To draw out the right-hand rail of a circuit breaker's cradle, a fitter takes hold of a grip on its front end and pulls with up to 200 N; 25,000 are needed a year. The rail ends in an upright steel tongue, 5 thick and 70 high, with two 3 mm cross holes 6 behind its front edge, 15 and 55 above its foot, for slotted spring pins 3 x 12. Beside the tongue there are 12.4 mm free on the inner side, up to the breaker's side plate, which stands there once the breaker is racked out, and 10 on the outer; the cradle wall's edge stands 12.5 behind the tongue's front edge, another cap begins 4.5 above the tongue, and the front beam ends 9 below it.

A grip that slips over a steel tongue and is pulled by hand suits an ABS moulding. It is 78 high, 21 wide and 14.5 deep, and open only at the rear, so a plain two-part tool forms it, with one slide for the pin holes.

The tongue goes 12 deep into a slot and meets the 2.5 mm front wall, which takes the push when the rail is shut. A solid block 21 thick would sink as it cools, so the rest is cored out. A 1.4 mm wall guides the tongue on its inner side, and three ribs 1.2 thick on its outer side leave it 0.3 of play. At its floor the slot is 5.3 by 70.5: at 5 by 70, just the tongue's own size, a plate 0.2 too thick or a moulding 0.2 too short would jam before it is home.

Two 3 mm cross pins take the pull. Each is sunk 1 into the outer wall and also passes through the thin inner one. The middle of the grip lies in line with the inner wall, which so takes nearly the whole pull, at 200 / (2 x 3 x 1.4) = 23.8 MPa. ABS yields at about 40, so it holds. The holes open on the outer side only and stop in the hollow, which leaves the inner face whole. They are 3.6 wide, so that the tongue alone grips the pins: a slotted spring pin measures 3.3 to 3.5 until the steel squeezes it to 3, and would stretch a 3 mm hole in ABS by 10% or more, which can crack the wall.

CAD program (build123d, mm):

```python
"""Rail grip right.

x runs outward from the breaker's middle, y back from its front face, z up from its mounting plane.
The tongue's inner side lies at x = 156.9, its front edge at y = 17.5 and its foot at z = 40.
"""

from functools import cache
from math import radians, tan
from build123d import *

def inset(ends, by):
    return (ends[0] + by, ends[1] - by)


O = (0, 0)
DRAFT = 0.5
RAIL_X = 156.9
RAIL_T = 5
RAIL_SEAT = (RAIL_X, RAIL_X + RAIL_T)
RAIL_TONGUE = (40, 110)
GRIP_X, GRIP_Y, GRIP_Z = (146, 167), (15, 29.5), (36, 114)
GRIP_PINS, GRIP_RIBS = [(23.5, z) for z in (55, 95)], (48, 75, 102)
CUT = Mode.SUBTRACT
AXES = {"x": (1, 0, 0), "y": (0, 1, 0), "z": (0, 0, 1)}


def point(axis, at, along):
    return {"x": (along, *at), "y": (at[0], along, at[1]), "z": (*at, along)}[axis]


def toward(axis, at, start, end):
    """A plane at start whose normal looks toward end."""
    return Plane(point(axis, at, start), x_dir=AXES["y" if axis == "x" else "x"], z_dir=Vector(AXES[axis]) * (end - start))


def rounds(axis, places, d, start, end, mode=Mode.ADD, draft=0):
    """Bosses or holes of diameter d at start; draft narrows them toward end."""
    length, foot = abs(end - start), (Align.CENTER, Align.CENTER, Align.MIN)
    with Locations([toward(axis, at, start, end).location for at in places]):
        if draft:
            Cone(d / 2, d / 2 - length * tan(radians(draft)), length, align=foot, mode=mode)
        else:
            Cylinder(d / 2, length, align=foot, mode=mode)


def holes(axis, places, d, start, end, draft=0):
    rounds(axis, places, d, start, end, CUT, draft)


def drafted(axis, u, v, start, end, mode=Mode.ADD, radius=0, draft=DRAFT, places=(O,), edge=0):
    """Pads or pockets that span u and v at start and narrow toward end (or widen, if draft is negative); edge rounds the narrow end."""
    if draft < 0:
        grown = abs(end - start) * tan(radians(draft))
        u, v, start, end = inset(u, grown), inset(v, grown), end, start
    with BuildPart(mode=Mode.PRIVATE) as pad:
        with BuildSketch() as foot:
            Rectangle(u[1] - u[0], v[1] - v[0])
            if radius:
                fillet(foot.vertices(), radius)
        extrude(amount=abs(end - start), taper=abs(draft))
        if edge:
            fillet(pad.faces().sort_by(Axis.Z)[-1].edges(), edge)
    with Locations([toward(axis, (sum(u) / 2 + a, sum(v) / 2 + b), start, end).location for a, b in places]):
        add(pad.part, mode=mode)


@cache
def make_rail_grip_right():
    (front, rear), (low, high) = GRIP_Y, inset(GRIP_Z, 1.8)
    with BuildPart() as grip:
        drafted("y", GRIP_X, GRIP_Z, rear, front, radius=2, edge=1.2)
        drafted("y", (RAIL_SEAT[0], RAIL_SEAT[1] + 0.3), inset(RAIL_TONGUE, -0.25), front + 2.5, rear, CUT, draft=-DRAFT)  # with play for the tolerances of plate and moulding
        drafted("y", (GRIP_X[0] + 2.5, RAIL_X - 1.4), inset(GRIP_Z, 2.4), rear, front + 2.5, CUT, 0.8, edge=0.5)
        for ends in zip((low, *GRIP_RIBS), (*GRIP_RIBS, high)):
            drafted("y", (RAIL_X + 1, GRIP_X[1] - 2.5), inset(ends, 0.6), rear, front + 2.5, CUT, 0.8, edge=0.5)
        holes("x", GRIP_PINS, 3.6, GRIP_X[1], RAIL_X - 4)  # clear of the spring pins, which measure up to 3.5 until the tongue squeezes them
    return grip.part


result = make_rail_grip_right()
```
